Each stator tooth of a 220 V motor is wound with a coil, and this cap carries the coil's end turns over the end of the steel stack.
- The tooth is 11 mm wide, from radius 41.3 mm (back of its shoe) to 53 mm (yoke). Twelve teeth stand at 30 degrees round a bore of radius 39.8 mm, which must stay clear.
- Insulating paper lines both flanks of the tooth and stands 2.5 mm out of the stack; the cap sits between its ends.
- The coil has 26 turns of 1.48 mm enamelled wire, up to four layers and 5.3 mm deep.
- A wiring board rests on the caps at one end. They may stand 11 mm off the stack.
- About 115 °C in service; must not feed a flame.
- 480,000 a year.

The wire must turn round the tooth's end without touching steel or cutting its enamel, and at 480,000 a year that means a moulding. PBT with 30 % glass stands the heat and the pull of winding, in a V0 grade.

The middle is a saddle, 11 mm wide and 3.7 mm high. Its upper edges are rounded by 1.2 mm, so the rounding starts 2.5 mm above the stack, just where the paper ends, and the wire passes from paper to plastic without meeting a sharp edge.

Two cheeks hold the turns in. They stand 9.5 mm high, because saddle and coil together reach 9.0 mm, and so the wiring board rests on plastic. The inner cheek is 20.6 mm wide and the outer 26.4 mm, which keeps each clear of its neighbours at 30 degrees.

A solid saddle would sink and cool slowly, so it is hollow from below, with walls of 1.4 mm like the cheeks. All upright faces have draft.

CAD program (build123d, mm):

```python
"""Tooth insulator. An end cap: a hollow saddle between two cheeks, which sits between the ends of the liners. The stack's end is z = 0."""

from build123d import *

DRAFT = 1
CAST_R = 0.5
SHOE_BACK = 41.3
TOOTH_W = 11
YOKE_FACE = 53
CREEPAGE = 2.5
MOULD_DRAFT, INSULATOR_WALL, SADDLE_R, CHEEK_H, CHEEK_WIDTHS = 0.5, 1.4, 1.2, 9.5, (20.6, 26.4)
SADDLE_T = CREEPAGE + SADDLE_R


def drafted(sketch, height, angle, end_r=0):
    """An extrusion whose sides lean in by angle, and whose far end is rounded by end_r."""
    base = Plane(sketch.faces()[0])
    with BuildPart() as prism:
        extrude(sketch, height)
        ends = prism.faces().filter_by(base)
        draft([face for face in prism.faces() if face not in ends], base, angle)
        if end_r:
            fillet(prism.faces().sort_by(Axis(base.origin, base.z_dir))[-1].edges(), end_r)
    return prism.part


middle, length, wall = (SHOE_BACK + YOKE_FACE) / 2, YOKE_FACE - SHOE_BACK, INSULATOR_WALL
with BuildPart() as insulator:
    with BuildSketch():
        with Locations((middle, 0)):
            Rectangle(length + wall, TOOTH_W)
    extrude(amount=SADDLE_T, taper=MOULD_DRAFT)
    fillet(insulator.edges().group_by(Axis.Z)[-1].filter_by(Axis.X), SADDLE_R)
    with BuildSketch():
        for x, width in zip((SHOE_BACK - wall / 2, YOKE_FACE + wall / 2), CHEEK_WIDTHS):
            with Locations((x, 0)):
                Rectangle(wall, width)
    extrude(amount=CHEEK_H, taper=MOULD_DRAFT)
    fillet(insulator.edges().group_by(Axis.Z)[-1].filter_by(Axis.X), 4)
    with BuildSketch(mode=Mode.PRIVATE) as hollow:
        with Locations((middle, 0)):
            RectangleRounded(length, TOOTH_W - 2 * wall, 1)
    add(drafted(hollow.sketch, SADDLE_T - wall, DRAFT, CAST_R), mode=Mode.SUBTRACT)

result = insulator.part
```
